Rain gets through the seam that runs round a delivery robot's body. Behind that seam, this part holds a foam strip against the panels and keeps the water off the deck.

Measured from the body's middle and the deck's top:
- The panels' inner face is 527 mm wide and 863 mm long. Its corners are arcs of 97 mm radius about points 158 mm to the side and 326 mm fore and aft, joined by shallow arcs.
- The seam is 2 mm wide, with its middle 18 mm up.
- The foam is 25 mm wide and 10 mm thick, and should be squeezed to 7.5.
- On the right, the cargo door's heel swings in between 191 and 261 mm behind the middle. Nothing may stand there; another part closes that bay. It stops 1 mm short of this part's ends, and is bonded behind the last 6 mm of each.
- The deck is 3 mm aluminium sheet. On a line 14 mm inside the panels' inner face it has holes for the lower panels' ten screws, with heads 7.5 mm across, and four pegs.
- 50 a year.

What the foam needs is a steady wall that follows the panels, 7.5 mm inside them. I roll it from 2 x 25 mm strip of 5052, which bends cold to the 89.5 mm corners and can be welded to the aluminium deck. An edge folded up from the deck itself would have to shrink round those corners, and would wrinkle.

25 mm of height matches the foam and reaches 6 mm above the seam, so water that gets in meets foam both above and below the gap.

The strip starts at the front of the door's heel and runs all the way round to its rear. Because it stays open there, about 2.4 m of strip needs no closing joint. I leave it a little long and trim both ends to the bay before welding, because the other part has only 1 mm of play there. Short welds on the inside, with sealant between them, hold it without pulling the thin deck out of flat. The welds stay off the last 6 mm at each end, where the other part is bonded, and clear of the panels' screws and pegs: the screws' heads pass less than 1 mm from the wall.

The part in build123d (millimetres):

```python
"""Coaming. z = 0 is the deck's top, the nose is toward -y and the robot's right toward -x. The body's middle is at y = -15."""

import functools
import math
from build123d import *

SIDES = (-1, 1)  # right, left
CUT = Mode.SUBTRACT
MID, CORNER_X, CORNER_Y, CORNER_R, END_BOW, SIDE_BOW = -15, 158, 326, 100, 6, 3
WALL = 3
DOOR_HALF = 251
TAIL_START = MID + DOOR_HALF + 3
DOOR_PIVOT_Y = 212
FOAM_FITTED = 7.5
WAIST_SEAL_H = 25
COAMING_D, COAMING_T, HEEL_Y = -WALL - FOAM_FITTED, 2, (DOOR_PIVOT_Y - 36, TAIL_START + 7)  # the upstand behind the waist seal stops where the door's heel swings in


def sin(angle):
    return math.sin(math.radians(angle))


def cos(angle):
    return math.cos(math.radians(angle))


def prism(sketch, z0, z1, mode=Mode.ADD, plane=Plane.XY):
    extrude(plane.offset(z0) * sketch, z1 - z0, dir=plane.z_dir, mode=mode)


def outline(points):
    """A polygon; a third number rounds that corner."""
    with BuildSketch() as s:
        with BuildLine():
            Polyline(*[p[:2] for p in points], close=True)
        make_face()
        for p in points:
            if len(p) > 2:
                fillet(s.vertices().sort_by_distance((*p[:2], 0))[0], p[2])
    return s.sketch


END_R, SIDE_R = CORNER_X / sin(END_BOW), CORNER_Y / sin(SIDE_BOW)


def skin_at(heading, d=0):
    """The place of the outline that faces that way."""
    h = min(abs(heading), 180 - abs(heading))
    x, y = CORNER_X, CORNER_Y
    if h < END_BOW:
        x, y = END_R * sin(h), y + END_R * (cos(h) - cos(END_BOW))
    if h > 90 - SIDE_BOW:
        x, y = x + SIDE_R * (sin(h) - cos(SIDE_BOW)), SIDE_R * cos(h)
    return math.copysign(x + (CORNER_R + d) * sin(h), heading), MID - math.copysign(y + (CORNER_R + d) * cos(h), 90 - abs(heading))


def flank_heading(y, d=0):
    return math.degrees(math.acos((MID - y) / (SIDE_R + CORNER_R + d)))


@functools.cache
def plan(d=0, lean=0):
    """The body's outline; lean brings the tail forward."""
    r, joints = CORNER_R + d, []
    with BuildSketch() as s:
        with BuildLine():
            for end, cy in ((-1, CORNER_Y), (1, CORNER_Y - lean)):
                bow = math.degrees(math.asin(cy / SIDE_R))
                cx = CORNER_X + SIDE_R * (cos(bow) - cos(SIDE_BOW))
                corner = [(cx + r * sin(a), MID + end * (cy + r * cos(a))) for a in (END_BOW, 45, 90 - bow)]
                ThreePointArc(corner[0], (0, MID + end * (cy + r + cx * sin(END_BOW / 2) / cos(END_BOW / 2))), (-corner[0][0], corner[0][1]))
                for side in SIDES:
                    ThreePointArc(*[(side * x, y) for x, y in corner])
                joints.append(corner[2])
            for side in SIDES:
                ThreePointArc(*[(side * x, y) for x, y in (joints[0], skin_at(90, d), joints[1])])
        make_face()
    return s.sketch


def heel_sector(grow=0):
    """Its ends stand square to the flank."""
    front, rear = HEEL_Y[0] - grow, HEEL_Y[1] + grow
    return outline([skin_at(-flank_heading(y, COAMING_D), d) for y, d in ((front, 0), (front, -40), (rear, -40), (rear, 0))])


with BuildPart() as p:
    prism(plan(COAMING_D), 0, WAIST_SEAL_H)
    prism(plan(COAMING_D - COAMING_T), 0, WAIST_SEAL_H, CUT)
    prism(heel_sector(), 0, WAIST_SEAL_H, CUT)

result = p.part
```
